Two folded arms of a spraying drone need a holder that they snap into sideways and leave by a hand's pull. The arms are parallel 60 mm carbon tubes, one 90 mm above the other. The holder is fixed to a flat bracket by two M5 bolts parallel to the tubes, 40 mm apart in height and centred between them, 59 mm inboard of the tubes' axes; each bolt runs in a steel top-hat sleeve of 8 mm, 25 mm long under a head of 20 x 1.5 mm, which keeps the holder on. Road shocks pull each arm outward with 125 N, and it should come free at no more than 350 N. Expect sun, heat, water and chemicals, and thousands of snaps. Build 600 a year.

The holder must bend at every use and not scratch carbon, so I make it in one piece from TPU of 70 Shore D. It is sawn from plate, drilled, then screwed down through its own holes and milled all round. The thickness is 25 mm, to match the sleeves, which take the bolts' pull so that the plastic cannot creep loose.

A jaw reaches over the upper tube and another under the lower one, with a common seat between them. Each mouth is 51 mm high for a 60 mm tube, so a 9 mm lip must give way. The lip reaches 24 mm past the tube's axis, and its flared nose leads the arm in.

The jaw is 24 mm thick behind the tube and 18 over it. I estimate that it lets go at 300 N, and at 170 when hot or wet, still above 125. Both figures need a test.

The model, in CadQuery:

```python
"""Arm clip. Polyether TPU, 70 Shore D, 450 MPa. Each folded arm snaps in under a stiff jaw, and leaves it at about 300 N (170 when wet or hot); the 0.5 g of road transport pulls with 125 N. The origin lies on the bracket's face, 50 inboard of the bolts and midway in height between the arms; x points outboard."""

import math
import cadquery as cq

FRONT_ARM_Z = 678
REAR_ARM_Z = 588
HINGE_OFFSET = 42  # from the hinge pin to the arm's axis
FORK_PLAY = 0.1
RAIL_W = 40
RAIL_X = -87
TUBE_D = 60
CLIP_T, CLIP_JAW, CLIP_LIP, CLIP_NOSE = 25, (24, 18), 9, 24  # the jaw's thickness at its root and over the tube; its lip's height, and how far past the tube's axis it stands
CLIP_FOOT = (36, 33)
CLIP_SCREW_X = 50
CLIP_SCREW_Z = 20
FERRULE_D = 8
RAIL_OUT = RAIL_X + RAIL_W / 2

CLIP_REACH, CLIP_HALF = HINGE_OFFSET - RAIL_OUT + FORK_PLAY / 2, (FRONT_ARM_Z - REAR_ARM_Z) / 2
CLIP_BACK, CLIP_RIM = CLIP_REACH - TUBE_D / 2 - CLIP_JAW[0], CLIP_HALF + TUBE_D / 2 + CLIP_JAW[1]

x, seat, top, (start, foot) = CLIP_REACH, CLIP_HALF - TUBE_D / 2, CLIP_HALF + TUBE_D / 2, CLIP_FOOT
lip, nose = top - CLIP_LIP, x + CLIP_NOSE
lip_x = x + math.sqrt((TUBE_D / 2) ** 2 - (lip - CLIP_HALF) ** 2)  # where the lip meets the tube's seat

# the upper half, with one jaw and one screw hole
half = (
    cq.Workplane("XZ")
    .moveTo(start, 0)
    .lineTo(start, foot)
    .lineTo(CLIP_BACK, foot)
    .lineTo(CLIP_BACK, CLIP_RIM)
    .lineTo(nose + 15, CLIP_RIM)
    .lineTo(nose + 15, top + 1)
    .lineTo(nose + 1, lip)
    .lineTo(lip_x, lip)
    .threePointArc((x - TUBE_D / 2, CLIP_HALF), (x, seat))
    .lineTo(nose, seat)
    .lineTo(nose + 10, seat - 5)
    .lineTo(nose + 10, 0)
    .close()
    .moveTo(CLIP_SCREW_X, CLIP_SCREW_Z)
    .circle(FERRULE_D / 2)
    .extrude(CLIP_T)
)

# each corner and its radius
corners = [
    (start, foot, 6),
    (CLIP_BACK, foot, 6),
    (CLIP_BACK, CLIP_RIM, 52),
    (nose + 15, CLIP_RIM, 12),
    (nose + 15, top + 1, 2),
    (nose + 1, lip, 3),
    (lip_x, lip, 2),
    (nose, seat, 10),
    (nose + 10, seat - 5, 4),
]
for u, z, r in corners:
    half = half.edges(cq.selectors.NearestToPointSelector((u, -CLIP_T / 2, z))).fillet(r)

clip = half.union(half.mirror("XY"))

result = clip
```
